Under each long edge of an electrophoresis cell's lid, something must keep a 12 mm finger from the live buffer, also while the lid is raised by 8.8 mm, the height at which the current breaks. The lid is 5 mm acrylic, 76 mm wide, and rests 7 mm above the tank's rim on two supports with 342 mm between them; the tank's end blocks stand 308 mm apart; the part's outer face lies 8.85 mm inside the glass that forms the tank's side; and the buffer is 21 mm below the lid. It should stiffen the lid against a 40 N push, and gas from the electrodes has to get out. Output: 600 a year.

A straight strip that stops above the rim isn't enough. With the lid up 8.8 mm, its lower edge would be 9.3 above the glass and 8.85 beside it, a slanting gap of 12.8 mm, and a finger gets in. So the middle dips into the tank: 13 mm deep over 298 mm, which cuts the gap to 9.3 mm.

The dip clears the end blocks by 5 mm at each end and the buffer by 8 mm, so gas escapes beneath it. The ends are 6.5 deep and stay 0.5 above the blocks, so that the supports carry the lid and not the skirt.

I rout it from 5 mm acrylic sheet, 342 mm long, with inside corners of 3.5 mm for the cutter and rounded lower corners that lead it in. Cemented on edge, the pair makes the lid about thirteen times as stiff.

The part in build123d (millimetres):

```python
"""Lid skirt. Runs from rest to rest, and dips into the tank behind the glass; gas leaves under it. Origin on its upper edge."""

from build123d import *

LID_GAP = 7
LID_LEAD = 2  # radius of the lower corners, which lead the skirt in between the end blocks
LID_REST_T = 6
LID_REST_X = 174
SKIRT_T, SKIRT_H, SKIRT_BELLY, SKIRT_R, SKIRT_CLEAR = 5, 13, 298, 3.5, 0.5

with BuildPart() as p:
    with BuildSketch() as side:
        Rectangle(2 * LID_REST_X - LID_REST_T, LID_GAP - SKIRT_CLEAR, align=(Align.CENTER, Align.MAX))
        Rectangle(SKIRT_BELLY, SKIRT_H, align=(Align.CENTER, Align.MAX))
        fillet(side.vertices().group_by(Axis.Y)[1].sort_by(Axis.X)[1:3], SKIRT_R)
        fillet(side.vertices().group_by(Axis.Y)[0], LID_LEAD)
    extrude(amount=SKIRT_T)

result = p.part
```
